- Job: the wearer's-side wall of the left hip joint on a walking aid. It joins the spring unit to the rear frame. 2,000 a year.
- Datum: hip axis on the slot's inner face; x outboard, y rearward, z up. As worn, z leans 18° back and 3° out from upright.
- An 8 mm thick hub swings in the slot, x = 0 to 9. The spring unit's flat face is at x = 9. The leg also swings 20° inward past the lower rim.
- Bush at (0, 0): 8 mm outside, flange 12 x 1 standing 0.3 proud; 160 N from the spring, and about 1 kN more when the leg is pushed sideways at its stop.
- Stop pins, 5 mm, at (y, z) = (18.8, -8.2) and (-15.4, 13.6); 840 N each, half of it here.
- Frame end above z = 53, its outer face at x = 2 to 3.5 beside four 6.97 mm sleeves, which pass at (-4, 61), (20.5, 61), (7.5, 78), (20.5, 78).
- Belt wing on the inner face, x = -7 at the axis, leaning 3°: M3 screws at (-10, 28), (-6, 43), (13, 38).
- Hip cover, 1 mm thick, glued to the rim and ribs of the inner face: 34 mm radius round the axis, below a straight edge from (-31.4, -13) to (22, 25.9).
- Hex-key access at (-17.5, -3) and (-2, 80), to two M3 countersunk screws in the spring unit's face. The upper one's 6.7 mm head backs out into this plate.
- Sweat and rain.

The pins and the bush need a stiff wall, and the many interfaces would be costly to machine, so I mould this plate in PA6-GF30 and part the mould at the inner face. All bosses and ribs then stand on that side, and the slot face stays smooth.

The wall is 2 mm. Ribs 1.6 mm thick at the root run from the bush's boss to the rim and both stop pins. Glass-filled nylon cracks from sharp corners, so the feet of ribs and bosses are rounded by 0.6 mm, and so are the corners at x = 0 where the slot's roof and back wall meet its face. The plate is a 34.5 mm radius round the axis and narrows upward. From z = 50 it steps out to x = 9, so the sleeves pass through plastic from the frame right up to the spring unit. The slot's back wall, behind y = 29.5 from z = 8 up, reaches x = 9 too; it is solid and 3.2 to 4.8 mm thick, so it may sink or hold voids.

Moulded holes are tapered and can't locate a pin. The bores for bush, pins and sleeves are moulded undersize and reamed: 8, 5.05 and 7 mm. The pin holes are blind, 4.2 mm deep, which keeps the pins captive. They are moulded 3.9 mm deep, so their reamer must be one that cuts on its end too.

Round the slot face the rim falls away by 1 mm over 4 mm, which gives the leg room to swing inward.

CAD program (FreeCAD, mm):

```python
"""Hip plate left."""

import math
import FreeCAD as App
import Part
from FreeCAD import Vector

HIP_X, HIP_Z, WAIST_Z = 169, 365, 362  # the hip axis in the hip plate's outer face, and the belt's datum
LEAN, RAKE, BELT_SLOPE = 3, 18, 18  # modules lean out and back; the belt falls to the front
FLEXED, EXTENSION, FLEXION = 10, 25, 110  # a 55 cm thigh's angle as drawn, where the spring is just met, and its limits
DRAFT, FINE_DRAFT, ROOT_R, LEAD_IN = 1.5, 0.6, 0.6, 0.4  # ROOT_R rounds the feet of walls, ribs and bosses; LEAD_IN is the chamfer of a bore
GAP = 9  # the slot in which the hub swings
PLATE = [(0, 0, 34.5), (26, 85, 6), (-4, 85, 6)]  # outline, as circles (y, z, r)
PLATE_INSIDE, PLATE_WALL, PLATE_RIB = 162, 2, 1.4  # its inner face is upright, at this x of the product
PLATE_BEVEL = (4, 1)  # its rim falls away from the slot, over this width and by this much, and lets the leg swing inward
BLOCK_Z, BACK_WALL_Y, BACK_WALL_Z = 50, 29.5, 8  # the slot's roof; its back wall
FRAME_SCREWS = [(-4, 61), (20.5, 61), (7.5, 78), (20.5, 78)]  # M4
SLEEVE_D = 7
FRAME_BOSS_D = 10.6
WING_SCREWS = [(-10, 28), (-6, 43), (13, 38)]  # M3
COVER_RIB = (31.5, 34)  # a rib runs out to here, under the hip cover's rear corner
HOUSING_SCREWS = [(-17.5, -3), (-2, 80)]
KEY_HOLE = 3.2
PILOT_D = 6
BUSH_T = 1
STOP_D = 5
STOP_AT = (10.7, -17.5)
STOP_DEEP = 4.2
FRAME_X = 168.7
FRAME_T = 13
FRAME_FOOT = 27
BLADE = [(-15, 53), (27, 53), (27, 68), (40, 84), (40, 95), (-3, 95)]  # the frame's end, where it lies in the hip plate
CSK = {3: (6.72, 1.86, 2)}  # ISO 10642: head, its height, key
sin, cos, tan = (lambda a, f=f: f(math.radians(a)) for f in (math.sin, math.cos, math.tan))
SIDE = App.Placement(Vector(HIP_X, 0, HIP_Z), App.Rotation(Vector(0, 1, 0), LEAN) * App.Rotation(Vector(1, 0, 0), -RAKE))
WAIST = App.Placement(Vector(0, 0, WAIST_Z), App.Rotation(Vector(1, 0, 0), BELT_SLOPE))
WAIST_IN_SIDE = SIDE.inverse() * WAIST
HIP_RANGE = (-EXTENSION - FLEXED, FLEXION - FLEXED)
STOP_PINS = [(y * cos(a) + STOP_AT[1] * sin(a), STOP_AT[1] * cos(a) - y * sin(a)) for y, a in zip((STOP_AT[0], -STOP_AT[0]), HIP_RANGE)]


def corners(points):
    """The circles (x, y, r) that round the corners (x, y, r) of an anticlockwise polygon; r is negative at a hollow corner."""
    circles = []
    for before, (x, y, r), after in zip(points[-1:] + points[:-1], points, points[1:] + points[:1]):
        a, b = (Vector(p[0] - x, p[1] - y, 0).normalize() for p in (before, after))
        centre = Vector(x, y, 0) + (a + b).normalize() * (r / math.sin(a.getAngle(b) / 2))
        circles.append((centre.x, centre.y, r if a.cross(b).z < 0 else -r))
    return circles


def tangent(a, b):
    """The outward direction, in degrees, of the line that runs from circle a to circle b."""
    dx, dy = b[0] - a[0], b[1] - a[1]
    return math.degrees(math.atan2(dy, dx) - math.acos((a[2] - b[2]) / math.hypot(dx, dy)))


def contour(circles, level, grow=0.0):
    """The wire of a band laid anticlockwise round the circles (y, z, r), grown all round, at x = level."""
    ways = [tangent(a, b) for a, b in zip(circles, circles[1:] + circles[:1])]
    rim = lambda c, a: Vector(level, c[0] + (c[2] + grow) * cos(a), c[1] + (c[2] + grow) * sin(a))
    edges = []
    for c, following, come, go in zip(circles, circles[1:] + circles[:1], ways[-1:] + ways[:-1], ways):
        turn = (go - come) % 360 - (360 if c[2] < 0 else 0)
        edges.append(Part.Arc(rim(c, come), rim(c, come + turn / 2), rim(c, go)).toShape())
        edges.append(Part.LineSegment(rim(c, go), rim(following, go)).toShape())
    return Part.Wire(edges)


def oblong(x0, x1, y0, y1, r):
    return corners([(x0, y0, r), (x1, y0, r), (x1, y1, r), (x0, y1, r)])


def drafted(circles, start, end, draft=0.0, grow=0.0):
    """The contour, drawn from one x to another, narrowing by the draft."""
    levels = ((start, grow), (end, grow - abs(end - start) * tan(draft)))
    return Part.makeLoft([contour(circles, level, g) for level, g in levels], True, True)


def post(at, d, start, end, draft=0.0):
    """A boss or a hole of diameter d at its start."""
    base, way, length = Vector(start, *at), Vector(math.copysign(1, end - start), 0, 0), abs(end - start)
    if draft:
        return Part.makeCone(d / 2, d / 2 - length * tan(draft), length, base, way)
    return Part.makeCylinder(d / 2, length, base, way)


def lead_in(at, d, level, way):
    """The chamfer at the mouth of a bore that runs from a level, one way (1 or -1) along x."""
    return post(at, d + 2 * LEAD_IN, level, level + way * (LEAD_IN + 0.1), 45)


def edges_at(piece, level):
    def points(e):
        return [e.valueAt(e.FirstParameter + t * (e.LastParameter - e.FirstParameter)) for t in (0, 0.4, 1)]

    return [e for e in piece.Edges if all(abs(p.x - level) < 1e-4 for p in points(e))]


def rib(a, b, thick, start, end, draft=FINE_DRAFT):
    return drafted([(*a, thick / 2), (*b, thick / 2)], start, end, draft)


def plate_inside(at, face=PLATE_INSIDE):
    """The x at (y, z) of the hip plate's inner face, or of another upright one."""
    return (face - HIP_X - (at[1] * cos(RAKE) - at[0] * sin(RAKE)) * sin(LEAN)) / cos(LEAN)


def inboard_of(x, lean=0.0):
    """All that lies inboard of a plane through x at the frame's foot, in the waist's coordinates."""
    points = [Vector(x + (z - FRAME_FOOT) * tan(lean), -100, z) for z in (-100, 200)]
    points += [Vector(100, -100, 200), Vector(100, -100, -100)]
    return Part.Face(Part.makePolygon(points + points[:1])).extrude(Vector(0, 300, 0))


SWING_ROOM = corners([(-60, -60, 3), (60, -60, 3), (60, BACK_WALL_Z, 3), (BACK_WALL_Y, BACK_WALL_Z, 1), (BACK_WALL_Y, BLOCK_Z, 3), (-60, BLOCK_Z, 3)])
PLATE_DEEP = -14
PLATE_BORES = [((0, 0), PILOT_D + 2, 0.3 - BUSH_T, PLATE_DEEP), *((p, STOP_D + 0.05, 0, -STOP_DEEP) for p in STOP_PINS)]


def plate_room(wall):
    room = drafted(PLATE, PLATE_DEEP - 1, GAP - wall, 1, 0.25 - wall)
    return room.cut(drafted(oblong(-70, 70, -70, BLOCK_Z, 3), -wall, GAP, -1, wall))


def plate_rebate():
    """Takes the frame's end."""
    blade = drafted(corners([(y, z, 1.5) for y, z in BLADE]), PLATE_DEEP, GAP, 1, 1.2)
    return blade.common(inboard_of(FRAME_X + FRAME_T / 2, -FINE_DRAFT).transformed(WAIST_IN_SIDE.toMatrix()))


def plate_bevel():
    """Round the rim of the slot's face, as far as the leg swings."""
    wide, deep = PLATE_BEVEL
    kept = drafted(PLATE, -1.25 * deep, 0, math.degrees(math.atan2(wide, deep)), wide / 4)
    return drafted(SWING_ROOM, -1.2 * deep, 0, -DRAFT, -1).cut(kept)


def slot_room():
    """What the slot takes away, rounded where its face meets its roof and back wall."""
    room = drafted(SWING_ROOM, 0, GAP + 1, -1)
    return room.makeFillet(ROOT_R, edges_at(room, 0))


def foot(thick, level):
    """The section (x, distance from the middle) that rounds the foot of a boss or rib on a wall's face at that level; it laps a little into both."""
    half, lap = thick / 2 - (PLATE_WALL / 2 + ROOT_R) * tan(FINE_DRAFT), 0.01
    x, y = level + lap - ROOT_R, half - lap + ROOT_R  # the centre of the round
    path = [(x + ROOT_R, y), (level + 0.5, y), (level + 0.5, half - 0.3), (x, half - 0.3), (x, y - ROOT_R)]
    path = [Vector(px, py, 0) for px, py in path]
    arc = Part.Arc(path[-1], Vector(x + ROOT_R * cos(45), y - ROOT_R * sin(45), 0), path[0]).toShape()
    return Part.Face(Part.Wire([arc, *(Part.LineSegment(p, q).toShape() for p, q in zip(path, path[1:]))]))


def boss_foot(at, d, level):
    ring = foot(d, level).revolve(Vector(0, 0, 0), Vector(1, 0, 0), 360)
    ring.rotate(Vector(0, 0, 0), Vector(1, 0, 0), 110)  # turned so that its seam lies clear of the ribs
    ring.translate(Vector(0, *at))
    return ring


def rib_foot(a, b, thick, level, skip):
    """Along one side of a rib; from b to a it lies along the other. It stops short of a and b by the two lengths in skip."""
    a, b = Vector(0, *a), Vector(0, *b)
    along = (b - a).normalize()
    x_dir = Vector(1, 0, 0)
    place = App.Placement(a + along * skip[0], App.Rotation(x_dir, along.cross(x_dir), along))
    return foot(thick, level).transformed(place.toMatrix()).extrude(b - a - along * sum(skip))


def plate_moulding():
    inside, floor = PLATE_DEEP, -PLATE_WALL / 2
    plate = drafted(PLATE, inside, GAP, 1, 0.25)
    plate = plate.makeFillet(0.6, edges_at(plate, GAP))
    plate = plate.cut(slot_room())
    plate = plate.cut([plate_bevel(), plate_room(PLATE_WALL)])
    plate = plate.makeFillet(ROOT_R, edges_at(plate, GAP - PLATE_WALL) + edges_at(plate, -PLATE_WALL))
    # Bosses and ribs
    bosses = [((0, 0), 14.5), (HOUSING_SCREWS[0], 7), *((p, 9.5) for p in STOP_PINS), *((p, 7.5) for p in WING_SCREWS)]
    plate = plate.fuse([post(p, d, floor, inside, FINE_DRAFT) for p, d in bosses])
    high_bosses = [*((p, FRAME_BOSS_D) for p in FRAME_SCREWS), (HOUSING_SCREWS[1], 11.4)]
    plate = plate.fuse([post(p, d, GAP + floor, inside, FINE_DRAFT) for p, d in high_bosses])
    rim = PLATE[0][2] + floor - 0.3
    spokes = [((0, 0), (rim * cos(a), rim * sin(a))) for a in (12, 190, 245, 305)] + [((0, 0), p) for p in (STOP_PINS[1], WING_SCREWS[2], COVER_RIB)]
    spokes += [((0, 0), tuple(Vector(*STOP_PINS[0], 0).normalize() * rim)[:2]), (STOP_PINS[1], WING_SCREWS[0])]
    ribs = [*spokes, WING_SCREWS[:2], WING_SCREWS[1:]]
    plate = plate.fuse([rib(a, b, PLATE_RIB + 0.2, floor, inside) for a, b in ribs])
    # Their rounded feet; a rib's foot ends just inside a boss, or 1 mm on in the rim
    plate = plate.fuse([boss_foot(p, d, -PLATE_WALL) for p, d in bosses])
    plate = plate.fuse([boss_foot(p, d, GAP - PLATE_WALL) for p, d in high_bosses])
    skip = {p: d / 2 - 0.5 for p, d in bosses}
    plate = plate.fuse([rib_foot(p, q, PLATE_RIB + 0.2, -PLATE_WALL, (skip.get(p, -1), skip.get(q, -1))) for a, b in ribs for p, q in ((a, b), (b, a))])
    plate = plate.cut(inboard_of(PLATE_INSIDE).transformed(WAIST_IN_SIDE.toMatrix()))
    plate = plate.cut(plate_rebate())
    plate = plate.cut([post((0, 0), 12.4, 0.3 - BUSH_T, 1), *(post(p, d - 0.5, 1, end + 0.3, 0.5) for p, d, _, end in PLATE_BORES)])
    plate = plate.cut([post(p, d + 0.4, inside, GAP + 1, 0.5) for p, d in zip(HOUSING_SCREWS, (KEY_HOLE, CSK[3][0] + 0.5))])  # the key passes; the upper screw backs in
    plate = plate.cut([post(p, 4, inside, -PLATE_WALL) for p in WING_SCREWS])  # M3 inserts
    plate = plate.cut([post(p, SLEEVE_D - 0.2, inside, GAP + 1, 0.5) for p in FRAME_SCREWS])
    mouths = [(p, plate_inside(p, FRAME_X + FRAME_T / 2)) for p in FRAME_SCREWS]
    plate = plate.cut([post(p, SLEEVE_D + 3, x - 1.5, x + 0.4, 45) for p, x in mouths])  # lead-ins for the sleeves
    return plate.removeSplitter()


def make_hip_plate_left():
    plate = plate_moulding()
    for p, d, mouth, end in PLATE_BORES:
        plate = plate.cut([post(p, d, end, 1), lead_in(p, d, mouth, -1)])
    return plate.cut([post(p, SLEEVE_D, PLATE_DEEP, GAP) for p in FRAME_SCREWS])


result = make_hip_plate_left()
Part.show(result)
```
